Seal a plastic dome to a robot casting against 1 m of water, and let it be opened for service.

- The casting's flat rim runs from 86 to 99 mm radius.
- Six steel bushes, 6 mm across, cross the joint on a 92 mm radius. They stop the lid 2 mm above the rim.
- The lid's edge is about 3 mm wide along the outside and turns inward round each bush, to 85 mm radius.
- The lid is a 3 mm plastic shell, held only at the bushes, 92 mm apart. It must not bow between them.
- Indoors, with splashes of cleaning water; 1,000 a year.

The lid is weak between its screws, so the seal has to close with very little force. Solid rubber would lift the shell there. Closed-cell silicone sponge closes at a fraction of that pressure and doesn't soak up water.

It is cut from 3 mm sheet, and the 2 mm gap squeezes it by a third. That leaves some squeeze where the lid bows a little or the sponge creeps; how much is left after long use is to be tested. The ring is 197 mm outside and 171 mm inside, so it covers the lid's outer edge and nearly all of its turns round the bushes. The six holes are 6.4 mm, which lets the ring drop over the bushes without bunching and leaves 3.3 mm of sponge on each side. A steel-rule die cuts it all in one stroke.

The model, in FreeCAD:

```python
"""Turret cap gasket."""

import math
import FreeCAD as App
import Part
from FreeCAD import Vector

CAP_SCREW = 4
CAP_INSET = 7
SPONGE = 3
LIMITERS = {3: (3.3, 4.5, 6.2, 0.6), 4: (4.4, 6, 8.5, 0.8)}
LIMITER_ROOM = 0.4

CAPS = {
    "Turret": dict(r=99, n=6),
}


def circle_of(pcd, n):
    """n places on a bolt circle, half a step off the x axis."""
    return [polar(pcd / 2, 180 * (2 * k + 1) / n) for k in range(n)]


def polar(r, angle):
    return r * math.cos(math.radians(angle)), r * math.sin(math.radians(angle))


def cap_screws(cap):
    return circle_of(2 * (cap["r"] - CAP_INSET), cap["n"])


def make_cap_gasket(name):
    cap = CAPS[name]
    gasket = Part.makeCylinder(cap["r"] - 0.5, SPONGE)
    cuts = [Part.makeCylinder(cap["r"] - 2 * CAP_INSET + 0.5, SPONGE + 2, Vector(0, 0, -1))]
    for x, y in cap_screws(cap):
        cuts.append(Part.makeCylinder((LIMITERS[CAP_SCREW][1] + LIMITER_ROOM) / 2, SPONGE + 2, Vector(x, y, -1)))
    return gasket.cut(cuts)


result = make_cap_gasket("Turret")
Part.show(result)
```
